A clamp disc holds the inner ring of a robot's wrist bearing to the tool flange. Both parts enter the ring from opposite ends, and the gap left between them varies with the measured parts. It has to be filled so that the ring is always nipped by 0.05 mm before the screws close solid.

- Gap between flange and disc: 0.55 mm nominal, from 0.41 to 0.65 mm.
- Datum is the ring's axis. The ring's bore is 40 mm.
- A 9.96 mm pin on the flange passes through the centre.
- Six M5 screws on a 19 mm circle pass through, the first at 0°. Together they press the faces with about 50 kN.
- The joint carries 44 N m peak and sits in grease.
- One is fitted to each arm, chosen at assembly; 400 arms a year.

Grinding each disc to fit would hold up assembly, so the gap is filled with a flat shim picked from a set. The nominal one is 0.5 mm. The set runs from 0.36 to 0.6 mm in steps of 0.02, which keeps the nip close to 0.05 mm over the whole range of gaps.

Rolled stainless shim stock comes in even thickness and does not rust in store, so it needs no coating that would change its size. Laser cutting gives the same outline in every thickness without a tool.

At 39 mm across it stays 0.5 mm clear of the ring's bore. The centre hole is 10.3 mm and the six screw holes 5.5 mm. About 970 mm² remains to carry 50 kN, a pressure of 52 MPa, which the steel takes without setting.

CAD program (CadQuery, mm):

```python
"""Flange shim."""

import cadquery as cq

CLEAR = {3: 3.4, 4: 4.5, 5: 5.5, 6: 6.6, 8: 9, 10: 11, 12: 13.5, 16: 17.5}
LEAD_IN = 0.5

BOSS_BORE = 10
BOSS_BOLT_RADIUS = 9.5
BOSS_BOLT_COUNT = 6
BOSS_BOLT = 5
J6_BEARING = (40, 65, 10)
FLANGE_SHIM = 0.5

thickness = FLANGE_SHIM

result = (
    cq.Workplane("XY")
    .circle(J6_BEARING[0] / 2 - LEAD_IN)
    .circle((BOSS_BORE + 0.3) / 2)
    .polarArray(BOSS_BOLT_RADIUS, 0, 360, BOSS_BOLT_COUNT)
    .circle(CLEAR[BOSS_BOLT] / 2)
    .extrude(thickness)
)
```
